- Closes one end of the welded floor frame of a 93 kg show robot. Datum: the rail's middle.
- Two lengthwise rails, 25.4 mm square, butt on its inner face at ±112 mm.
- The body shell is held by vertical M6 bolts at ±252 mm. They need 3.5 mm of float each way. 
- A rubber skirt and corner guards are screwed to the outer face at 0 and ±225.9 mm with 4.2 mm tapping screws.
- Anti-tip wheels hang at ±240 mm, 43 mm inboard of the rail's centreline. Each can push up with 460 N.
- The ends must stay within ±275 mm.
- Indoor use; 24 a year.

The anti-tip wheel both bends and twists the rail, so I want a closed section that welds easily: 25.4 mm square steel tube with a 1.6 mm wall, level with the lengthwise rails. Bending beside their weld is 460 × 115 / 1,137 mm³ = 47 MPa. The 20 N m of twist adds about 11 MPa of shear, which an open angle would carry far worse.

The tube is sawn to 542 mm and drilled. Its inside height is 22.2 mm, so 22.1 mm steel sleeves slide in from the open ends and stop the bolts from crushing the walls. The holes at ±252 mm are 14 mm, so an M6 bolt has 4 mm each way in the rail itself. Three 3.3 mm pilot holes in the outer face take the tapping screws.

The part in CadQuery (millimetres):

```python
"""End rail. Its outer face is -y."""

import cadquery as cq

LIGHT = 1.9
SKIRT_T = 3
GUARD_SCREW = 50
PILOT = 3.3
TUBE, TUBE_WALL, TUBE_R = 25.4, 1.6, 2
FRAME_HALF = 271
BLOCK_X = 252
FLOAT_HOLE = 14
SIDES = (-1, 1)  # toward the rail's -x and +x ends

GUARD_OUT = SKIRT_T + LIGHT


def skirt_screws(length):
    return [(s * (length / 2 + GUARD_OUT - GUARD_SCREW), 0) for s in SIDES] + [(0, 0)]


def tube(length, height=TUBE, width=TUBE):
    """Steel tube along x, about its middle."""
    bore = (
        cq.Workplane("XY")
        .box(length, width - 2 * TUBE_WALL, height - 2 * TUBE_WALL)
        .edges("|X")
        .fillet(TUBE_R - TUBE_WALL)
    )
    return cq.Workplane("XY").box(length, width, height).edges("|X").fillet(TUBE_R).cut(bore)


rail = (
    tube(2 * FRAME_HALF)
    .faces(">Z")
    .workplane(origin=(0, 0, 0))
    .pushPoints([(s * BLOCK_X, 0) for s in SIDES])
    .hole(FLOAT_HOLE)
    .faces("<Y")
    .workplane(origin=(0, 0, 0))
    .pushPoints(skirt_screws(2 * FRAME_HALF))
    .hole(PILOT, 4)
)

result = rail
```
